This link keeps a robot's hand level. It joins a fixed pin on the turret to a pin on the elbow lever and moves parallel to the lower arm. Datum: the turret pin, with x toward the other pin and y to the rear.

- Pins: parallel, 1,100 mm apart, matching the lower arm.
- Each end holds a sealed ball bearing, 55 mm outside and 19 mm wide, 6 mm from the part that carries the pin. A ring with four M5 screws on a 71 mm circle and a 2 mm spigot keeps it in.
- The shoulder housing, 215 mm in radius, lies in the link's plane. As the arm moves, its centre travels from (-274, -247) to (274, -247), always 369 mm from the datum. Keep 50 mm clear of it.
- Force: 5 kN, push or pull, between the pins.
- The link is carried along by every move, so it should be light.
- 400 a year.

A straight bar as wide as the eyes, 92 mm, would cut 247 - 46 - 215 = -14 mm into the housing at the end of travel. The link therefore bends to the rear, with its inner edge about 105 mm off the line between the pins. The housing then stays some 90 mm away.

The bend costs strength, because the force no longer runs along the metal. Where the link is about 95 mm wide, its middle lies 130 mm off the line, so 5 kN bends it with 650 N m. At 22 mm thick that is 20 MPa, low for A356-T6, which also keeps the link light.

This curved shape suits a sand casting, with 2 degrees of draft and a flat back. The eyes rise 3 mm above the plate to reach 25 mm. Each has a 55 mm seat with a 4 mm shoulder. Both are bored in one set-up, since their distance decides how level the hand stays.

CAD program (CadQuery, mm):

```python
"""Bow. The levelling link beside the lower arm, bent to clear the shoulder."""

import math
import cadquery as cq

LOWER_ARM = 1100
DRAFT = 2
LEAD = 0.6  # lead-in chamfer
PITCH = {5: 0.8}
TAP_DRILL = {5: 4.2}
DRILL_POINT = 140

BEARING = (30, 55, 19)  # 3006-2RS
PIVOT_WIDTH = 25
PIVOT_EYE = 88
PIVOT_CIRCLE = 71
EYE_SHOULDER = 4
BOW_OUTLINE = [(0, 0, 46), (310, -70, -180), (560, -395, -500), (LOWER_ARM, 0, 46), (400, 20, 255)]
BOW_PLATE = 22
EYES = [(0, 0), (LOWER_ARM, 0)]


def polar(radius, angle, centre=(0, 0)):
    return centre[0] + radius * math.cos(math.radians(angle)), centre[1] + radius * math.sin(math.radians(angle))


def ring(diameter, count, start=0, centre=(0, 0)):
    return [polar(diameter / 2, start + 360 * k / count, centre) for k in range(count)]


def band(wheels):
    """The outline of a band laid counter-clockwise round circles (x, y, radius); a negative radius makes a hollow."""
    spans = []
    for (xa, ya, ra), (xb, yb, rb) in zip(wheels, wheels[1:] + wheels[:1]):
        dx, dy = xb - xa, yb - ya
        out = math.degrees(math.atan2(dy, dx) - math.acos((ra - rb) / math.hypot(dx, dy)))
        spans.append((polar(ra, out, (xa, ya)), polar(rb, out, (xb, yb))))
    outline = cq.Workplane("XY").moveTo(*spans[0][0])
    for (_, end), (onward, _) in zip(spans, spans[1:] + spans[:1]):
        outline = outline.lineTo(*end).tangentArcPoint(onward, relative=False)
    return outline.close()


def point_depth(diameter, point=DRILL_POINT):
    return diameter / 2 / math.tan(math.radians(point / 2))


def drill_depth(size, depth):
    """A blind thread is drilled three pitches deeper."""
    return depth + 3 * PITCH[size]


def thread(size, depth):
    """The cutter for a blind tapped hole below the origin."""
    core, deep = TAP_DRILL[size], drill_depth(size, depth)
    return (
        cq.Workplane("XZ")
        .polyline([
            (0, 1),
            (size / 2, 1),
            (size / 2, -depth),
            (core / 2, -depth),
            (core / 2, -deep),
            (0, -deep - point_depth(core)),
        ])
        .close()
        .revolve(360, (0, 0), (0, 1))
        .val()
    )


def bow_casting():
    back = -PIVOT_WIDTH / 2
    plate = (
        band(BOW_OUTLINE)
        .extrude(back + BOW_PLATE, taper=DRAFT)
        .union(band(BOW_OUTLINE).extrude(back, taper=DRAFT))
        .faces("<Z or >Z")
        .edges()
        .fillet(3)
    )
    bosses = cq.Workplane("XY").pushPoints(EYES).circle(PIVOT_EYE / 2 - 1).extrude(-back, taper=DRAFT)
    return plate.union(bosses)


# the bearings' seats on their shoulders
bow = (
    bow_casting()
    .faces(">Z")
    .workplane(origin=(0, 0, 0))
    .pushPoints(EYES)
    .cboreHole(BEARING[1] - 7, BEARING[1], PIVOT_WIDTH - EYE_SHOULDER)
    .faces(">Z")
    .edges(cq.selectors.RadiusNthSelector(0))
    .chamfer(LEAD)
)

# the threads for the bearings' rings
ring_thread = thread(5, 10)
bow = (
    bow.faces(">Z")
    .workplane(origin=(0, 0, 0))
    .pushPoints([p for eye in EYES for p in ring(PIVOT_CIRCLE, 4, 45, eye)])
    .cutEach(lambda at: ring_thread.moved(at))
)

result = bow
```
